At the lower end of a folded-foil core, 24 channels lie side by side at 9.4 mm pitch, each 9.2 mm clear and 75 mm deep. Shut every second one, starting with the second from the right as seen from the front, leave the others open to the fan chamber, and seal the end against the case.

- **Case:** 237 mm wide, from 1 to 89.5 mm off its back, with 6 mm upper corners. From 3 to 11 mm beyond the core's end, foam wedges line the sides of its lowest 23 mm, 233 mm apart at the top and 221 mm at the bottom. You have 5 mm foam tape with a slip film, to be squeezed about 35%; the core slides in from the front, and the case's hood then slides on over it.
- **Stop rail:** 11 mm beyond the core's end, its top 21 mm off the back. It has one notch, 16 mm wide and 14 mm deep, centred 89.3 mm from the core's middle, to the right as seen from the front. The rail at the upper end has its notch 70.5 mm to the left. Both rails run from 109.4 mm right of the middle to 90.6 mm left of it. The core must seat only the right way round.
- **Lock:** an M4 thread in a round standoff, 7.1 mm in diameter, at the notch, 21 mm beyond the core's end, its seat 21 mm off the back.
- **Side plates:** channels of 0.6 mm sheet at both edges, 76.2 mm high and 234 mm over their outsides, to be tied in.

2,000 a year.

Twelve plugs, a seal seat, a key and a lock point fit in one ABS V0 moulding that opens along the core.

The plugs are 8 mm deep and 8.2 mm wide, which leaves 0.5 mm of sealant at each channel wall. They are hollow, to keep the walls even. Twelve windows between them admit the air.

The rim for the tape measures 230.5 x 82 mm, so the gap to the case's rigid faces is 3.25 mm and the 5 mm tape is squeezed 35% there. Its lower sides slope with the foam wedges, so the tape meets them only in the last 12 mm of the stroke. The hood then slides up to 60 mm along the tape's upper sides, and there it relies on the slip film. A shoulder at least 1.5 mm high along the rim sets the tape's place.

Two ribs, 13.2 mm wide overall, pass the 16 mm notch. In any other position at least one of them lands on a rail, and the core stands 12.5 mm proud. Between them a forked ear, 2.5 mm thick, takes the lock screw.

A tongue at each edge enters the side plate.

CAD program (build123d, mm):

```python
"""Comb. The core's end is at z = 0 and the core lies towards +z.

x = y = 0 is the core's middle, 45.25 mm off the case's back; y points to the front, and x to the left as seen from there.
"""

from build123d import *

DEPTH = 96
SHEET = 1
RIM = 25
WALL = 2.5
RIB_H = 4
FACE = DEPTH - RIB_H
CEILING = FACE - WALL
COVE = 6  # the case's upper corners, which the tape fills
MIDDLE = (SHEET + CEILING) / 2
BOND_GAP = 0.5
M4_CLEAR = 4.5
FOLD, CORE_WALLS = 9.4, 25
CORE_L, CORE_H, FOIL = 310, 75, 0.2
CORE_W = (CORE_WALLS - 1) * FOLD
CHANNELS = [(n + 0.5) * FOLD - CORE_W / 2 for n in range(CORE_WALLS - 1)]
CASSETTE_W = 234
SIDE_T = 0.6
COMB_W, COMB_H, COMB_T, COMB_RIM, COMB_PLUG, COMB_SHOULDER = 230.5, 82, 2, 10, 8, 1.5
WEDGE, WEDGE_H = 6, RIM - 2 * SHEET  # the slope of the foam wedges, on which the tape seats
RAIL_Y = -FOLD
LOCK_X, LOCK_H, EAR_T, KEY_GAP, KEY_T = 176, 20, 2.5, 10, 1.6
NOTCH_Y = CHANNELS[-4]
DOWN = (Align.CENTER, Align.CENTER, Align.MAX)


def mirrored(*half):
    return [*half, *[(-x, y) for x, y in reversed(half)]]


def comb_rim(grown=0):
    """A wedge towards the case's back; towards the front it follows the case's upper corners."""
    x, y = COMB_W / 2, COMB_H / 2
    with BuildSketch(mode=Mode.PRIVATE) as rim:
        Polygon(*mirrored((x - WEDGE, -y), (x, WEDGE_H - y), (x, y)), align=None)
        fillet(rim.vertices(), COVE / 2)
        if grown:
            offset(amount=grown)
    return rim.sketch


key = RAIL_Y - NOTCH_Y

channels = [(y, 0) for y in CHANNELS]
wide, high = FOLD - FOIL - 2 * BOND_GAP, CORE_H - 2 * (FOIL + BOND_GAP)
ear, screw = SHEET + LOCK_H + EAR_T / 2 - MIDDLE, CORE_L / 2 - LOCK_X
with BuildPart() as part:
    Box(CASSETTE_W, COMB_H + 2 * COMB_SHOULDER, COMB_T, align=DOWN)  # its edge backs the seal
    fillet(part.edges().filter_by(Axis.Z), 3)
    extrude(comb_rim(), amount=-COMB_RIM, taper=0.6)
    extrude(Pos(0, 0, -COMB_RIM) * comb_rim(-1.7), amount=COMB_RIM - COMB_T, taper=1, mode=Mode.SUBTRACT)
    with BuildSketch():
        with Locations(channels[1::2]):
            Rectangle(wide, high)
        with GridLocations(CASSETTE_W - 2 * (SIDE_T + BOND_GAP) - KEY_T, 0, 2, 1):  # tongues in the side plates
            Rectangle(KEY_T, high)
    extrude(amount=COMB_PLUG, taper=1)
    for places, less, depth in ((channels[1::2], 3, COMB_T + COMB_PLUG - 1.5), (channels[::2], 0.2, COMB_T)):  # hollows and windows
        with BuildSketch(Plane.XY.offset(-COMB_T)):
            with Locations(places):
                Rectangle(wide - less, high - less)
            add(comb_rim(-2), mode=Mode.INTERSECT)
        extrude(amount=depth, taper=1, mode=Mode.SUBTRACT)
    with BuildSketch(Pos(key, 0, -COMB_T)), GridLocations(KEY_GAP + KEY_T, 0, 2, 1):  # the key: two ribs
        Rectangle(KEY_T, high)
    extrude(amount=screw - 6 + COMB_T, taper=0.55)
    split(bisect_by=Plane((0, ear + 6, screw - 6)).rotated((13, 0, 0)))
    with BuildSketch(Plane.YZ.offset(key)), Locations((ear, 0)):  # forked ear between them, for the lock screw
        Polygon(*mirrored((EAR_T / 2, screw - 5), (EAR_T / 2, screw + 5), (EAR_T / 2 + 0.15, 0)), align=None)
    extrude(amount=(KEY_GAP + KEY_T) / 2, both=True)
    with BuildSketch(Plane.XZ.offset(-ear)), Locations((key, screw - 6)):
        SlotOverall(19, M4_CLEAR + 0.3, rotation=90)
    extrude(amount=EAR_T, both=True, mode=Mode.SUBTRACT)

result = part.part
```
